- Rear cover of a servo motor. It protects the angle sensor from coolant and chips (IP65), and carries the signal connector.
- Datum: the rear bracket's back face and axis. The face is a regular octagon, 172.8 mm across flats, with four tapped M4 holes at 85.5 mm radius in every second corner, the first 22.5° to the right of the top, seen from behind.
- A sponge gasket, 2 mm thick with 8 mm screw holes, lies between. It should be squeezed by about a third, whatever the fitter's torque.
- Inside: a base 88 mm across and 7.5 mm high; then board and wires within 42 mm radius, up to 34 mm high. Two more wires, 45° to the right of the top seen from behind, rise at 53 mm radius to 20 mm, and then lean in over the board.
- The connector points up. It has an M14 thread with a flat 6.4 mm from its middle, a 21 mm flange outside with an O-ring under it, a 17 mm hexagon nut inside, and reaches 10 mm in.
- Room: 70 mm behind the bracket.
- About 110 °C inside.
- 6,000 a year.

Only the middle needs height. A low octagonal skirt, 10.5 mm high, follows the bracket's edge, and a cap 120 mm across rises from it to 37.5 mm over the sensor. Behind the cap's wall, the connector's 10 mm clears the wires at 42 mm radius.

PBT with 30% glass stands the heat and coolant, and is moulded with an even 2.5 mm wall and 1.5° of draft. Eight ribs, 1.4 mm thick, stiffen the flat shoulder between skirt and cap.

The screws sit in cups at the corners. Under each, a collar 7.5 mm across and 1.35 mm high passes the gasket and lands on the bracket. The collars set the squeeze, not the fitter, as long as they aren't crushed. So the screws are tightened to 0.6 N m, which presses each collar with about 750 N, or 27 MPa. The 3 N m usual for M4 would make that 130 MPa, more than hot PBT bears: the squeeze is safe from a loose hand, but not from any torque whatever. That misses the brief. To meet it, steel sleeves must replace the collars: 7.5 mm across with a 4.5 mm hole, knurled and moulded in, and 3.85 mm long, so that they reach from the screw's head through the cup's 2.5 mm floor to the bracket. Steel and the bracket's aluminium bear the 130 MPa. Until then, the 0.6 N m is a limit.

The connector's hole is 14.2 mm with a flat that stops it from turning. It lies 22.5 mm above the rim, where the 21 mm flange fits on the plain wall between the rounded root and top. This hole is the only feature that needs a slide in the mould.

The model, in CadQuery:

```python
"""Cover. Z = 0 is its rim, 1.35 mm behind the bracket's back face; Z points away from the bracket, and Y up."""

import math
import cadquery as cq

FLANGE = 174
DRAFT = 1.5
TIE_PCD = 171
PIN_ANGLE = 67.5
SKIRT_L = 10.5
COVER_L, COVER_WALL, CAP_FLATS, CAP_CORNER_R = 37.5, 2.5, 120, 8
CAP_ROOT_R = COVER_WALL / 2  # where the cap stands on the skirt; one wall more inside
SCREW_CUP_D, SCREW_POCKET_D, COVER_RIB_T, COVER_RIB_H = 13, 8, 1.4, 5
STOP_D = 7.5
STOP_H = 1.35
SIGNAL_AT = 22.5
SIGNAL_HOLE = 14.2
SIGNAL_FLAT = 6.4
SLOPE = math.tan(math.radians(DRAFT))


def polar(radius, angle):
    return radius * math.cos(math.radians(angle)), radius * math.sin(math.radians(angle))


def ring_of(diameter, count, first=0):
    return [polar(diameter / 2, first + 360 * k / count) for k in range(count)]


COVER_SCREWS = ring_of(TIE_PCD, 4, PIN_ANGLE)


def outline(points, z, radius):
    flat = cq.Sketch().polygon(points + points[:1]).vertices().fillet(radius)
    return flat.moved(cq.Location((0, 0, z)))


def octagon(flats):
    """Corners of an octagon, from its width across the flats."""
    return ring_of(flats / math.cos(math.radians(22.5)), 8, 22.5)


def rib_section(inner, root, top, thick):
    """A drafted rib across X, from its root to its top in z."""
    wide = thick / 2 + abs(top - root) * SLOPE
    return (
        cq.Workplane("YZ", origin=(inner, 0, 0))
        .polyline([(-wide, root), (wide, root), (thick / 2, top), (-thick / 2, top)])
        .close()
    )


def cover_form(inset):
    """The cover's outside, or with inset the room in it: an octagonal skirt, and a cap over the encoder."""
    skirt, cap = SKIRT_L - inset, COVER_L - inset
    form = (
        cq.Workplane("XY")
        .placeSketch(*[outline(octagon(FLANGE - 2 * inset - 2 * z * SLOPE), z, 3.5 - inset) for z in (0, skirt)])
        .loft(ruled=True)
        .faces(">Z").edges().fillet(0.8 if inset else 2)
    )
    dome = (
        cq.Workplane("XY")
        .placeSketch(*[
            outline(octagon(CAP_FLATS - 2 * inset - 2 * (z - SKIRT_L) * SLOPE), z, CAP_CORNER_R - inset)
            for z in (skirt - 1, cap)
        ])
        .loft(ruled=True)
        .faces(">Z").edges().fillet(4 - inset)
    )
    form = form.union(dome)
    shoulder = form.faces("|Z").filter(lambda f: len(f.innerWires()) > 0).val()
    return form.newObject(shoulder.innerWires()[0].Edges()).fillet(CAP_ROOT_R + inset)


def cover_room():
    """The room in the cover, less its screw cups and ribs."""
    r = SCREW_CUP_D / 2
    cup = (
        cq.Workplane("XY", origin=(0, 0, -1))
        .moveTo(0, r)
        .threePointArc((-r, 0), (0, -r))
        .lineTo(SCREW_CUP_D, -r)
        .lineTo(SCREW_CUP_D, r)
        .close()
        .extrude(SKIRT_L, taper=-DRAFT)
        .val()
    )
    rib = (
        rib_section(CAP_FLATS / 2 + 3, SKIRT_L, SKIRT_L - COVER_WALL - COVER_RIB_H, COVER_RIB_T)
        .extrude((FLANGE - CAP_FLATS) / 2)
        .val()
    )
    room = cover_form(COVER_WALL)
    for k in range(4):
        room = room.cut(
            cq.Workplane(obj=cup)
            .translate((TIE_PCD / 2, 0, 0))
            .rotate((0, 0, 0), (0, 0, 1), PIN_ANGLE + 90 * k)
        )
    for k in range(8):
        room = room.cut(cq.Workplane(obj=rib).rotate((0, 0, 0), (0, 0, 1), 45 * k))
    return room


def signal_core():
    """The hole for the signal receptacle, with a flat against turning; a slide forms it."""
    section = (
        cq.Sketch()
        .circle(SIGNAL_HOLE / 2)
        .push([(SIGNAL_FLAT + 0.1 + 1, 0)])
        .rect(2, SIGNAL_HOLE, mode="s")
    )
    plane = cq.Plane(origin=(0, CAP_FLATS / 2 - 2 * COVER_WALL, SIGNAL_AT), xDir=(1, 0, 0), normal=(0, 1, 0))
    return cq.Workplane(plane).placeSketch(section).extrude(2 * COVER_WALL)


def screw_pockets():
    holes = (
        cq.Workplane("XY", origin=(0, 0, -STOP_H))
        .pushPoints(COVER_SCREWS)
        .circle(2.25)
        .extrude(STOP_H + COVER_WALL)
    )
    pockets = (
        cq.Workplane("XY", origin=(0, 0, COVER_WALL))
        .pushPoints(COVER_SCREWS)
        .circle(SCREW_POCKET_D / 2)
        .extrude(SKIRT_L, taper=-DRAFT)
    )
    return holes.union(pockets)


def screw_stops():
    return (
        cq.Workplane("XY", origin=(0, 0, -STOP_H))
        .pushPoints(COVER_SCREWS)
        .circle(STOP_D / 2)
        .extrude(STOP_H)
    )


result = (
    cover_form(0)
    .cut(cover_room())
    .union(screw_stops())
    .cut(screw_pockets())
    .cut(signal_core())
)
```
